This body tilts ±135° in the fork of a robot's forearm and carries the tool drive. Measure from the wrist centre: x forward to the tool, y along the tilt axis. The fork's cheeks stand at y = ±46, and its root 117 mm behind. At y = +32 the tilt reducer's output bolts on: 56 mm across, eight M4 threads and a 4 mm hole for a locating pin on a 40 mm circle, its 70 mm case starting 4 mm further out. On the other side a 52 × 7 mm ball bearing on a fixed hub supports the body, its outer end at y = −44. In front, a drive unit with a 64 mm spigot seats at x = 96 with eight M3 screws on a 72 mm circle; its 40 mm square motor, plugs and cable clamp reach back inside. At each drive's zero a 3 mm gauge pin enters this body: through the cheek at y = −46, 38.5 mm below the tilt axis, and from the tool flange, 36 mm below the tool's axis. The tool load is 12 kg at up to 240 mm from the tilt axis, and the tilt drive peaks at 74 N m. Each of 400 robots a year has one.

Weight at the wrist loads every joint behind it, and the motor needs a closed room. That suits a thin A356 shell, sand cast round a core, with walls of about 5 mm.

The tail is a dome that ends 96 mm behind the centre, so it swings past the fork's root with 21 mm to spare. The flanks are faced at ±44, which leaves 2 mm to each cheek.

The tilt output bolts to a 6 mm web. Its screws go in from the opposite side, through the bearing seat and a 49 mm opening that clears their heads, which span 47 mm. The reducer's own bearing fixes the body sideways, so the ball bearing's seat is 0.5 mm deeper than the ring and lets it float.

The front is bored 64 mm for the drive unit, which slides in from there. All machining is done from three directions: both sides and the front.

The part in CadQuery (millimetres):

```python
"""Wrist body. J5 is the tilt drive, J6 the tool drive."""

import math
import cadquery as cq

STOCK = 2.5  # left on cast faces that are machined
BEARING_FLOAT = 0.5
LEAD = 0.6  # lead-in chamfer
PITCH = {3: 0.5, 4: 0.7, 5: 0.8, 6: 1.0, 8: 1.25, 10: 1.5, 12: 1.5, 36: 1.5}  # M12 and M36 are fine threads
CLEAR = {3: 3.4, 4: 4.5, 5: 5.5, 6: 6.6, 8: 9, 10: 11}
ZERO_D = 3
ZERO_DEPTH = 5
J5_ZERO_R = 38.5
R5_OUT, R5_OUT_PCD, R5_OUT_COUNT, R5_OUT_SCREW, R5_BODY = 56, 40, 8, 4, 70
R6_PCD, R6_COUNT, R6_SCREW = 72, 8, 3
DOWEL_SHANK, DOWEL_R, DOWEL_ANGLE = 3, 20, 22.5  # a diamond pin, pressed into a link by its p6 shank, clocks that in a hole of the reducer's output
HUB_BEARING = (40, 52, 7)
PILOT_DEPTH = 3
J5_OUT_Y = 32
WRIST_ROWS = [(-96, 36, 37, 2.8), (-50, 39, 40, 2.8), (0, 40, 41, 2.8), (50, 40, 40, 2.4), (76, 42, 42, 2), (104, 42, 42, 2)]
WRIST_HALF = 44
WRIST_HUB_R = 43
WRIST_WALL = 5
NOSE_X = 96
WRIST_WEB, WRIST_ACCESS = 6, 49
J6_MOTOR_X = 79
NOSE_BORE = 64


def right(y):
    """A face that looks to the robot's right; a point on it reads (x, z)."""
    return cq.Workplane("XZ", origin=(0, y, 0))


def left(y):
    """A face that looks to the robot's left; a point on it reads (x, -z)."""
    return cq.Workplane(cq.Plane(origin=(0, y, 0), xDir=(1, 0, 0), normal=(0, 1, 0)))


def front(x):
    """A face that looks forward; a point on it reads (y, z)."""
    return cq.Workplane("YZ", origin=(x, 0, 0))


def polar(r, angle):
    return r * math.cos(math.radians(angle)), r * math.sin(math.radians(angle))


def circle(pcd, count, start=0):
    return [polar(pcd / 2, start + 360 * k / count) for k in range(count)]


def section(x, w, h, n, slope=0):
    """The outline across X at x, w and h to each side of the axis. n: 2 an ellipse, 6 nearly square. Both halves lean in from the middle by slope."""
    edges, count = [], 12
    lean = min(slope * h, 0.6 * w)
    turns = [k * math.pi / 400 for k in range(401)]
    rise = [abs(math.sin(t)) ** (2 / n) if 0 < k < 400 else 0 for k, t in enumerate(turns)]
    for high in (h, -h):
        fine = [cq.Vector(x, (w - lean * r) * math.copysign(abs(math.cos(t)) ** (2 / n), math.cos(t)), high * r) for t, r in zip(turns, rise)]
        run = [0]
        for a, b in zip(fine, fine[1:]):
            run.append(run[-1] + (b - a).Length)
        points, i = [fine[0]], 0
        for k in range(1, count):
            s = run[-1] * k / count
            while run[i + 1] <= s:
                i += 1
            points.append(fine[i] + (fine[i + 1] - fine[i]) * ((s - run[i]) / (run[i + 1] - run[i])))
        points.append(fine[-1])
        ways = [cq.Vector(0, -lean, way * high).normalized() * (run[-1] / count) for way in (1, -1)]
        edges.append(cq.Edge.makeSpline(points, tangents=ways, parameters=list(range(count + 1)), scale=False))
    return cq.Wire.assembleEdges(edges)


def dome(row, depth):
    """Rows that close the start of a tube over depth."""
    x, w, h, n = row
    return [(x + depth * (1 - math.sqrt(1 - f * f)), w * f, h * f, n) for f in (0.12, 0.2, 0.3, 0.4, 0.5, 0.6, 0.7, 0.8, 0.87, 0.93, 0.97, 0.99, 1)]


def even(rows, count):
    """Rows at even steps, on curves that pass through the given ones and never overshoot them."""
    steps = [math.hypot(b[0] - a[0], max(abs(v - u) for u, v in zip(a[1:3], b[1:3]))) for a, b in zip(rows, rows[1:])]
    rates = [[(v - u) / h for u, v in zip(a, b)] for a, b, h in zip(rows, rows[1:], steps)]
    slopes = [rates[0], *([2 * p * q / (p + q) if p * q > 0 else 0 for p, q in zip(a, b)] for a, b in zip(rates, rates[1:])), rates[-1]]
    out = []
    for i in range(count):
        s, k = i * sum(steps) / (count - 1), 0
        while k < len(steps) - 1 and s > steps[k]:
            s, k = s - steps[k], k + 1
        t, h = s / steps[k], steps[k]
        out.append([(1 + 2 * t) * (1 - t) ** 2 * a + t * (1 - t) ** 2 * h * p + t * t * (3 - 2 * t) * b + t * t * (t - 1) * h * q for a, b, p, q in zip(rows[k], rows[k + 1], slopes[k], slopes[k + 1])])
    return out


def tube(rows, depth, wall=0, draft=0, count=22):
    """A smooth solid along X through rows (x, w, h, n), with a dome of the given depth at its start. With wall: the room inside."""
    inner = []
    for k, (x, w, h, n) in enumerate(rows):
        a, b = rows[max(k - 1, 0)], rows[min(k + 1, len(rows) - 1)]
        w, h = (v - wall * math.hypot(1, (b[i] - a[i]) / (b[0] - a[0])) for i, v in ((1, w), (2, h)))
        inner.append((x, w, h, n))
    x, w, h, n = inner[0]
    inner = dome((x + wall, w, h, n), depth - wall) + inner[1:]
    slope = math.tan(math.radians(draft))
    return cq.Workplane(obj=cq.Solid.makeLoft([section(*r, slope) for r in even(inner, count)]))


J6_ZERO = (0, -R6_PCD / 2)  # for the tool drive's gauge pin, which passes the drive unit's flanges freely

# The room of the J6 motor
room = (
    tube(WRIST_ROWS, 32, wall=WRIST_WALL)
    .cut(left(J5_OUT_Y - WRIST_WEB - STOCK).circle(WRIST_HUB_R - 2.5).extrude(30))
    .cut(right(12 - WRIST_HALF).circle(HUB_BEARING[1] / 2 + 6).extrude(30))
    .cut(front(J6_MOTOR_X - 2).rect(200, 200).extrude(100))
)

# J5 screw recess, web, pilot and case, as (radius, y)
pilot_y = J5_OUT_Y + PILOT_DEPTH
web_y = J5_OUT_Y - WRIST_WEB
screws_r = (WRIST_ACCESS - 0.5) / 2
case_r = R5_BODY / 2 + 1
j5_seat = (
    cq.Workplane("XY")
    .polyline([
        (0, web_y - 2 * STOCK), (screws_r, web_y - 2 * STOCK), (screws_r, web_y),
        (11, web_y), (11, J5_OUT_Y),
        (R5_OUT / 2, J5_OUT_Y), (R5_OUT / 2, pilot_y - LEAD), (R5_OUT / 2 + LEAD, pilot_y),
        (case_r, pilot_y), (case_r, WRIST_HALF), (0, WRIST_HALF),
    ])
    .close()
    .revolve(360, (0, 0, 0), (0, 1, 0))
)

# Hub bearing and access, as (radius, y)
bearing_r = HUB_BEARING[1] / 2
bearing_y = HUB_BEARING[2] + BEARING_FLOAT - WRIST_HALF
bearing_seat = (
    cq.Workplane("XY")
    .polyline([
        (0, -WRIST_HALF), (bearing_r + LEAD, -WRIST_HALF), (bearing_r, LEAD - WRIST_HALF), (bearing_r, bearing_y),
        (WRIST_ACCESS / 2, bearing_y), (WRIST_ACCESS / 2, 14 - WRIST_HALF), (0, 14 - WRIST_HALF),
    ])
    .close()
    .revolve(360, (0, 0, 0), (0, 1, 0))
)

# Nose bore, as (x, radius)
nose_seat = (
    cq.Workplane("XY")
    .polyline([
        (J6_MOTOR_X - 4, 0), (J6_MOTOR_X - 4, NOSE_BORE / 2), (NOSE_X - LEAD, NOSE_BORE / 2),
        (NOSE_X, NOSE_BORE / 2 + LEAD), (NOSE_X, 0),
    ])
    .close()
    .revolve(360, (0, 0, 0), (1, 0, 0))
)

wrist = (
    tube(WRIST_ROWS, 32, draft=1.5)
    .union(right(WRIST_HALF).circle(WRIST_HUB_R).extrude(2 * WRIST_HALF))
    .cut(room)
    .cut(front(NOSE_X).rect(200, 200).extrude(100))
    .cut(j5_seat)
    .cut(bearing_seat)
    .cut(nose_seat)
)

# J5 screws and dowel
wrist = (
    wrist.copyWorkplane(left(J5_OUT_Y))
    .pushPoints(circle(R5_OUT_PCD, R5_OUT_COUNT))
    .hole(CLEAR[R5_OUT_SCREW], WRIST_WEB)
    .copyWorkplane(left(J5_OUT_Y))
    .pushPoints([polar(DOWEL_R, DOWEL_ANGLE)])
    .hole(DOWEL_SHANK, WRIST_WEB + 1.5)
)

# A thread stands at its major diameter, over its tapping drill
ring = circle(R6_PCD, R6_COUNT, 180 / R6_COUNT)
wrist = (
    wrist.copyWorkplane(front(NOSE_X))
    .pushPoints(ring)
    .hole(R6_SCREW - PITCH[R6_SCREW], 10 + 2 * PITCH[R6_SCREW])
    .copyWorkplane(front(NOSE_X))
    .pushPoints(ring)
    .hole(R6_SCREW, 10)
)

# Zero holes
wrist = (
    wrist.copyWorkplane(right(-WRIST_HALF))
    .pushPoints([(0, -J5_ZERO_R)])
    .hole(ZERO_D, ZERO_DEPTH + 1)
    .copyWorkplane(front(NOSE_X))
    .pushPoints([J6_ZERO])
    .hole(ZERO_D, ZERO_DEPTH + 1)
)

result = wrist
```
